- The beam of a light, quick force-feedback arm, between its pivot and its elbow. The hand feels its mass and its bending.
- Datum: the pivot's axis, z, in the arm's middle plane; x runs along the arm and y in the swing's direction.
- Drive plate, on the +z side: a seat 22.4 wide and 2 deep, its floor at z = 11, from x = -16 outward, with 3.5 mm corner radii. It keys the arm.
- Two M5 socket screws at x = 0 and 20 come from the -z side and pull the arm into the seat. Their heads, 8.5 across, bear on an insert made to suit this part.
- Elbow fitting, made to suit: placed by a 3 mm pin along z at x = 144, y = 6.5, and bonded into the tube with epoxy, which fills the 0.2 mm gaps at the walls and keeps it from rocking on the pin. Its head begins at x = 154.4.
- Load: 40 N in the swing's direction at x = 160, plus twist from uneven rods.
- 75 a year.

Low mass with stiffness in bending and twist calls for a closed thin section, and the flat seat calls for a square one. Standard 22 x 22 x 1.5 mm tube in 6061-T6 fits the 22.4 mm seat with room for its raw faces. Sawn to 166 mm it weighs about 55 g.

At the outer clamp screw the bending is 40 x 140 = 5,600 Nmm. The section's modulus is 787 mm³, so the stress is about 7 MPa, and the elbow moves about 0.06 mm. Stiffness, not strength, sets the section. The screw holes hardly weaken it, because they lie near the neutral axis.

The tube starts at x = -12, clear of the seat's round corners, and ends at x = 154, 0.4 mm before the elbow's head, so the sawn ends need no finishing. On the screws' side the holes are 9 mm and let the heads through to the insert; opposite they are 5.5 mm. The 3.02 mm pin hole is reamed through both walls in a jig, since the arm's length hangs on it. The 5.5 mm holes still let the tube shift 0.25 mm either way along x on its M5 screws, so a jig must also hold the pivot and the elbow at their distance while these are tightened.

The part in CadQuery (millimetres):

```python
"""Arm tube."""

import cadquery as cq

CLEARANCE = {2: 2.4, 2.5: 2.9, 3: 3.4, 4: 4.5, 5: 5.5, 6: 6.6}

ARM_W, ARM_WALL, ARM_CORNER, ARM_X = 22, 1.5, 0.5, (-12, 154)
ARM_SCREW_X = (0, 20)
ARM_IN = ARM_W / 2 - ARM_WALL
BLOCK_PIN = (144, 6.5)

ARM_L = ARM_X[1] - ARM_X[0]
screws = [(x, 0) for x in ARM_SCREW_X]
end = cq.Workplane("YZ", origin=(ARM_X[0], 0, 0))
bottom = cq.Workplane("XY", origin=(0, 0, -ARM_W / 2))

tube = (
    end.rect(ARM_W, ARM_W)
    .extrude(ARM_L)
    .edges("|X")
    .fillet(ARM_CORNER)
    .cut(end.rect(2 * ARM_IN, 2 * ARM_IN).extrude(ARM_L))
    .cut(bottom.pushPoints(screws).circle(9 / 2).extrude(ARM_WALL))
    .cut(
        cq.Workplane("XY", origin=(0, 0, ARM_IN))
        .pushPoints(screws)
        .circle(CLEARANCE[5] / 2)
        .extrude(ARM_WALL)
    )
    .cut(bottom.pushPoints([BLOCK_PIN]).circle(3.02 / 2).extrude(ARM_W))
)

result = tube
```
